Between a servo's motor and its second gear, this gear turns freely on a fixed 1.17 mm pin and steps the speed down by 4.7 before it and 47:11 after it. Heights count from the pad it stands on: the motor's pinion (10 teeth, module 0.2, 20°, shift +0.42) is 5.7 mm to one side and reaches from −0.2 to 1.2 mm; the driven wheel (47 teeth, module 0.2, 20°, shift −0.162) is 5.85 mm to the other, from 0.9 to 1.6 mm; and another gear rests on top at 1.8 mm. It carries 0.008 N m at stall, runs at up to 4,600 rpm in grease inside a 9.9 mm round pocket, and is made 200,000 times a year by a shop whose hobs start at module 0.3.

Two sets of module 0.2 teeth have to fit in 1.8 mm of height. The pinion starts right at the wheel's face, where a hob would have no run-out, and the teeth are finer than the shop's hobs anyway. Metal injection moulding forms both in one piece, and 42CrMo4 can be hardened afterwards.

The wheel has 47 teeth on a 0.7 mm face and measures 9.63 mm over its tips, which clears the pocket. The pinion has 11 teeth, shifted outward by 0.42 modules against undercut. Its full 1.8 mm length carries the gear above.

The bore is reamed to 1.2 mm before hardening, for 0.03 mm of running play, and leaves 0.33 mm under the pinion's roots. The pinion's upper tooth ends are chamfered so that the next wheel drops into mesh.

The model, in build123d:

```python
"""First gear."""

import math
from collections import namedtuple
from build123d import *

EDGE = 0.15
DECK_TOP = 15.4
CENTRES = 5.85
PIN_X = 0.0
MOTOR_X = 5.7
Gear = namedtuple("Gear", "module teeth pressure shift thinning")
Stage = namedtuple("Stage", "pinion wheel")
ROOT_FILLET, TOOTH_CHAMFER = 0.38, 0.2  # in modules; at the end of a pinion, where its wheel slides into mesh
PIN_BORE = 1.2
WHEEL_GAP, END_PLAY = 0.2, 0.15  # between the faces of two wheels; between a gear and the case


def involute(angle):
    return math.tan(angle) - angle


def stage(module, pinion, wheel, centres, degrees=20, shift=0.42, backlash=0.04):
    """A pinion shifted against undercut, and the wheel that meets it at that centre distance. The backlash comes off the wheel."""
    pressure = math.radians(degrees)
    working = math.acos(module * (pinion + wheel) / 2 * math.cos(pressure) / centres)
    both = (pinion + wheel) * (involute(working) - involute(pressure)) / (2 * math.tan(pressure))
    return Stage(Gear(module, pinion, pressure, shift, 0), Gear(module, wheel, pressure, round(both - shift, 3), backlash))


STAGES = [stage(0.2, 10, 47, MOTOR_X - PIN_X), stage(0.2, 11, 47, CENTRES), stage(0.25, 10, 37, CENTRES, shift=0.46),
          stage(0.3, 10, 29, CENTRES, degrees=25, shift=0.25, backlash=0.035)]
FIRST_FACE = 0.7
SECOND_FACE = 0.7
FIRST_Z = DECK_TOP + END_PLAY
SECOND_Z = FIRST_Z + FIRST_FACE + WHEEL_GAP
THIRD_Z = SECOND_Z + SECOND_FACE + WHEEL_GAP
FIRST_H = THIRD_Z - FIRST_Z
COLLAR_D = 4.8
PILOT_RECESS_D = COLLAR_D + 0.2
UP = (Align.CENTER, Align.CENTER, Align.MIN)
DOWN = (Align.CENTER, Align.CENTER, Align.MAX)


def polar(radius, degrees):
    return radius * math.cos(math.radians(degrees)), radius * math.sin(math.radians(degrees))


def tip_radius(gear):
    return gear.module * (gear.teeth / 2 + 1 + gear.shift)


def gear_plan(gear):
    """The outline of a spur gear, with a tooth on +X: involute flanks, radial under the base circle, and filleted roots."""
    module, teeth, pressure, shift, thinning = gear
    base, tip, root = module * teeth / 2 * math.cos(pressure), tip_radius(gear), module * (teeth / 2 - 1.25 + shift)
    at_base = (math.pi / 2 + 2 * shift * math.tan(pressure) - thinning / module) / teeth + involute(pressure)

    def half_tooth(radius):
        return math.degrees(at_base - involute(math.acos(min(base / radius, 1))))

    # The fillet touches the flank at the radius toe, and the root circle at the angle heel
    blend = ROOT_FILLET * module
    centre = root + blend
    toe = math.sqrt(centre ** 2 - blend ** 2)
    if toe < base:
        heel = half_tooth(base) + math.degrees(math.asin(blend / centre))
    else:
        toe, heel = math.hypot(base, math.sqrt(centre ** 2 - base ** 2) - blend), half_tooth(centre) + math.degrees(blend / base)
    start, crest, pitch = max(base, toe), half_tooth(tip), 360 / teeth
    radii = [start + (tip - start) * share for share in (0, 0.1, 0.3, 0.6, 1)]
    with BuildSketch() as plan:
        with BuildLine():
            for middle in (k * pitch for k in range(teeth)):
                for side in (-1, 1):
                    Spline(*[polar(r, middle + side * half_tooth(r)) for r in radii])
                    if toe < base:
                        Line(polar(toe, middle + side * half_tooth(toe)), polar(base, middle + side * half_tooth(base)))
                    RadiusArc(polar(toe, middle + side * half_tooth(toe)), polar(root, middle + side * heel), side * blend)
                ThreePointArc(polar(tip, middle - crest), polar(tip, middle), polar(tip, middle + crest))
                ThreePointArc(polar(root, middle + heel), polar(root, middle + pitch / 2), polar(root, middle + pitch - heel))
        make_face()
    return plan.sketch


def pinion_teeth(gear, height):
    """The teeth of a pinion, chamfered at the top."""
    crest = tip_radius(gear)
    with BuildPart() as teeth:
        extrude(gear_plan(gear), height)
        with Locations((0, 0, height)):
            Cone(crest - TOOTH_CHAMFER + height, crest - TOOTH_CHAMFER, height, align=DOWN, mode=Mode.INTERSECT)
    return teeth.part


wheel = STAGES[0].wheel
face = FIRST_FACE
pinion = STAGES[1].pinion
height = FIRST_H
bore = PIN_BORE
recess = 0.0

# Wheel and pinion are one metal moulding, since the smallest hob is module 0.3
with BuildPart() as gear:
    extrude(gear_plan(wheel), face)
    add(pinion_teeth(pinion, height))
    if recess:
        Cone(PILOT_RECESS_D / 2 + recess, PILOT_RECESS_D / 2, recess, align=UP, mode=Mode.SUBTRACT)
    with Locations(Location((0, 0, recess), (180, 0, 0)), (0, 0, height)):
        CounterSinkHole(bore / 2, bore / 2 + EDGE, height, 60)

result = gear.part
```
